The gantry's right-hand post is a channel, open toward the truck's middle, with cables inside. It needs a cover that a fitter can take off. One per truck, 100 a year.

Distances are from the truck's middle plane, heights from the floor. The opening's edge runs from 352 mm at height 900 to 300 mm at 1,530, then to 200 mm at 1,605, then straight up to 1,632. The post's walls are 175 mm apart inside at the bottom and 121 mm at the top. Four M5 threaded tabs stand inside, 10.4 mm from the walls, at heights 1,000 and 1,470. A base plate fills the post up to 915 mm.

People walk past and may lean on it. The cover should end flush with the post's edges.

The cover follows the opening with one strip of 2 mm S235: a long panel, a slope and a short upright lip at the top. That takes two bends. The lip and slope close the widening head without screws of their own.

It lies between the post's walls with 0.6 mm to spare each side, so its outline tapers with them, from about 172 to 120 mm. Set in like this it is flush, and no edge catches a sleeve. It starts at 918 mm, just above the base plate.

Six 5.5 mm holes take the screws, all in the long panel, where a driver reaches them squarely. Four match the tabs. The two at height 1,235 are for a third pair, which the post's designer is asked to add: M5 and 10.4 mm from the walls, like the others. The four tabs alone would back the sheet only near the long panel's corners, 470 mm apart in height. Someone who leans on its middle, where it is 149 mm wide, with 250 N would then bend it like a beam by about 26 mm, at 250 x 470 / 4 / (149 x 2² / 6) = 296 MPa, and S235 yields at 235 MPa. So the cover is too weak to lean on until the post has the third pair, and isn't to be made before that is settled. The third pair halves the span, and 2 mm is then enough: the upper half is the narrower, 140 mm wide at its middle, and the same push bends it by about 3.4 mm, at 250 x 235 / 4 / (140 x 4 / 6) = 157 MPa. The blank is laser-cut, its edges are broken by 0.3 mm for the fitter's hands, and it is bent and powder coated.

CAD program (CadQuery, mm):

```python
"""Post cover mirrored."""

import cadquery as cq

CLEAR = {3: 3.4, 4: 4.5, 5: 5.5, 6: 6.6, 8: 9, 10: 11, 12: 13.5, 16: 17.5}
EDGE_BREAK = 0.3  # chamfer on the open cut edges of pieces that are too large to tumble
HALF = 400
SHEET_T = 3
POST_NECK = 1530
POST_FRONT, POST_REAR = ((-452, 900), (-432, 1632)), ((-271, 900), (-305, 1632))
POST_INNER = [(352, 900), (300, POST_NECK), (200, 1605), (200, 1632)]
POST_COVER_T = 2
POST_TAB_Z = (1000, 1235, 1470)  # the middle pair keeps the sheet from yielding when someone leans on it


def strip(t, *corners):
    """The two sides of a strip's section, with sharp bends: its material lies left of the corners."""
    points, far = [cq.Vector(*c) for c in corners], []
    ways = [(b - a).normalized() for a, b in zip(points, points[1:])]
    for k, p in enumerate(points):
        into, out = ways[max(k - 1, 0)], ways[min(k, len(ways) - 1)]
        q = p + cq.Vector(0, 0, 1).cross(into + out) * (t / (1 + into.dot(out)))
        far.append((q.x, q.y))
    return list(corners), far


def on_line(line, z):
    """The first coordinate of the line through two points, at height z."""
    (a, za), (b, zb) = line[:2]
    return a + (b - a) * (z - za) / (zb - za)


def post_room(z, play=0.3):
    """From and to where the inside of a post reaches along x."""
    return on_line(POST_FRONT, z) + SHEET_T + play, on_line(POST_REAR, z) - SHEET_T - play


def post_cover_plane():
    """The outer face of the long part of a post's cover: z points to the truck's middle."""
    (y0, z0), (y1, z1) = POST_INNER[:2]
    return cq.Plane(origin=(0, y0, z0), xDir=(1, 0, 0), normal=(0, -(z1 - z0), y1 - y0))


def post_tabs():
    """Where the cover's screws sit: x, and the distance up the cover."""
    rise = post_cover_plane().yDir.z
    return [(x, (z - POST_INNER[0][1]) / rise) for z in POST_TAB_Z for x in (post_room(z, 10.32)[0], post_room(z, 10.52)[1])]


def post_cover_blank():
    low = (on_line(POST_INNER, 918), 918)
    near, far = strip(POST_COVER_T, *POST_INNER[:0:-1], low)

    def bend(corner):
        return cq.selectors.NearestToPointSelector((-360, *corner))

    sheet = (
        cq.Workplane("YZ", origin=(-460, 0, 0))
        .polyline(near + far[::-1])
        .close()
        .extrude(200)
        .edges(bend(far[1]) + bend(near[2]))
        .fillet(3)
        .edges(bend(near[1]) + bend(far[2]))
        .fillet(3 + POST_COVER_T)
    )
    room = (
        cq.Workplane("XZ")
        .polyline([(x, z) for z, way in ((900, 1), (1640, -1)) for x in post_room(z, 0.6)[::way]])
        .close()
        .extrude(HALF, both=True)
    )
    return sheet.intersect(room)


def make_post_cover():
    screws = (
        cq.Workplane(post_cover_plane())
        .pushPoints(post_tabs())
        .circle(CLEAR[5] / 2)
        .extrude(-POST_COVER_T)
    )
    return (
        post_cover_blank()
        .faces("<X or >X or <Z or >Z")
        .edges()
        .filter(lambda e: e.Length() > 1.1 * POST_COVER_T)  # not the short ones across the sheet
        .chamfer(EDGE_BREAK)
        .cut(screws)
    )


result = make_post_cover().mirror("XZ")
```
